This is the fixed side of a lamp's lowest arm joint, 2,000 a year, in polished nickel; it screws onto a 1/4 IPS stud (13.7 mm, 18 per inch, 18 mm long) whose shoulder lies 41 mm below the joint's axis, and passes a 4.6 mm cable up into the joint. Measured from its mating face, a 15 degree steel ring, 34 mm across at the face, 0.8 mm thick and 4.4 mm deep, must seat in it, while the moving half's lug, at 13.5 mm radius, 2.4 mm wide and 30 degrees long between the centres of its round ends, reaches 8.4 mm in and must stop 90 degrees either side of upright. A bolt with an 18 mm head, a 5.5 mm long knurl of 8.3 mm over its crests and a 7.8 mm shank is pressed in from outside, its head bearing 23 mm from the face; the joint takes 10.9 N m and up to 1,630 N of clamp, and carries the lamp's earth through ring and stud.

A disc with a socket growing from its side suits hot forging, so I use brass CW617N and machine the working faces. The die parts through the socket's axis, and the 37 mm rim has 1.5 degrees of draft.

The conical seat is 5 mm deep, which leaves 0.6 mm beyond the ring. Below it, a 3 mm wide track spans 210 degrees, likewise between centres: 180 of travel plus the lug's own 30. A 1 mm wall separates the track from a 22 mm cable room, where the shank leaves 7.1 mm for the 4.6 mm cable.

The floor is 5.5 mm thick at the bolt, matching the knurl, under a 2 mm deep spot face for the head. The socket is tapped 20.5 mm deep for the 18 mm stud. Its mouth is 18.8 mm across, where bending gives 10,900 / 464 = 23 MPa. Cone and thread stay unplated.

CAD program (FreeCAD, mm):

```python
"""Column half. The origin is on the joint's axis, in the middle of the disc: the mating face is at z = 12.5 and looks up, and the socket lies along +x, which points down in the lamp."""

import FreeCAD as App
import Part
from FreeCAD import Vector
from math import cos, radians, sin, tan

IPS_8_DRILL = 9.1  # plain bore for the cable, made with the 1/8 IPS tap drill
IPS_4_D, IPS_4_DRILL = 13.7, 12.2  # 1/4-18 IPS straight lamp thread
DISC_D, DISC_T, DISC_R = 37, 25, 1.5
FORGE_DRAFT = 1.5  # on the rim
SOCKET_ROOT, ROOT_D, SOCKET_L, TIP_D, SHORT_L = 13.5, 24.4, 52, 16.5, 41
TAP_DEPTH, TAP_DRILL, PORT_END = 20.5, 23, 9
CAVITY_D, CAVITY_H, BOLT_HOLE = 22, 17.5, 8  # the cord room is plain and round, its edges rounded by tumbling
CONE_D = 34
CONE_L = 5
CONE_ANGLE = 15
GUARD_T = 1
LUG_W = 3
LUG_H = 4
LUG_ARC = 30
SPOT_FACE_D = 18.5
HEAD_SEAT = 2
FIRST_TRAVEL = 90
FACE_Z = DISC_T / 2
LUG_R = CAVITY_D / 2 + GUARD_T + LUG_W / 2
CONE_LEAN = tan(radians(CONE_ANGLE))


def half_forging(reach):
    """Disc and tapered socket, parted through the socket's axis."""
    lean, r = tan(radians(FORGE_DRAFT)), DISC_D / 2
    end_d = ROOT_D + (TIP_D - ROOT_D) * (reach - SOCKET_ROOT) / (SOCKET_L - SOCKET_ROOT)
    face_r = r - FACE_Z * lean
    lower = Part.makeCone(face_r, r, FACE_Z, Vector(0, 0, -FACE_Z))
    upper = Part.makeCone(r, face_r, FACE_Z)
    disc = lower.fuse(upper).removeSplitter()
    bottom_edges = [e for e in disc.Edges if all(abs(v.Z + FACE_Z) < 0.001 for v in e.Vertexes)]
    disc = disc.makeFillet(DISC_R, bottom_edges)
    disc.rotate(Vector(0, 0, 0), Vector(0, 0, 1), 180)
    socket = Part.makeCone(
        ROOT_D / 2, end_d / 2, reach - SOCKET_ROOT, Vector(SOCKET_ROOT, 0, 0), Vector(1, 0, 0)
    )
    return disc.fuse(socket).removeSplitter()


def half_body(reach, spot_depth):
    """Cord room, bolt hole, spot face, and a tapped socket."""
    cord_room = Part.makeCylinder(CAVITY_D / 2, CAVITY_H, Vector(0, 0, FACE_Z - CAVITY_H))
    cord_room.rotate(Vector(0, 0, 0), Vector(0, 0, 1), 180)
    bolt_hole = Part.makeCylinder(BOLT_HOLE / 2, DISC_T, Vector(0, 0, -FACE_Z))
    spot_face = Part.makeCylinder(SPOT_FACE_D / 2, spot_depth, Vector(0, 0, -FACE_Z))
    half = half_forging(reach).cut(cord_room).cut(bolt_hole).cut(spot_face)
    for d, depth in [(IPS_8_DRILL, reach - PORT_END), (IPS_4_DRILL, TAP_DRILL), (IPS_4_D, TAP_DEPTH)]:
        half = half.cut(Part.makeCylinder(d / 2, depth, Vector(reach - depth, 0, 0), Vector(1, 0, 0)))
    return half


def polar(r, angle):
    return Vector(r * cos(radians(angle)), r * sin(radians(angle)), 0)


reach = SHORT_L
travel = FIRST_TRAVEL

cone_seat = Part.makeCone(
    CONE_D / 2 - CONE_L * CONE_LEAN, CONE_D / 2, CONE_L, Vector(0, 0, FACE_Z - CONE_L)
)

span = 2 * travel + LUG_ARC
start, end = 180 - span / 2, 180 + span / 2
outer_r, inner_r = LUG_R + LUG_W / 2, LUG_R - LUG_W / 2
outline = Part.Wire([
    Part.Arc(polar(outer_r, start), polar(outer_r, 180), polar(outer_r, end)).toShape(),
    Part.Arc(
        polar(outer_r, end),
        polar(LUG_R, end) + polar(LUG_W / 2, end + 90),
        polar(inner_r, end),
    ).toShape(),
    Part.Arc(polar(inner_r, end), polar(inner_r, 180), polar(inner_r, start)).toShape(),
    Part.Arc(
        polar(inner_r, start),
        polar(LUG_R, start) + polar(LUG_W / 2, start - 90),
        polar(outer_r, start),
    ).toShape(),
])
outline.translate(Vector(0, 0, FACE_Z - CONE_L - LUG_H))
lug_groove = Part.Face(outline).extrude(Vector(0, 0, LUG_H))

result = half_body(reach, HEAD_SEAT).cut(cone_seat).cut(lug_groove).removeSplitter()
Part.show(result)
```
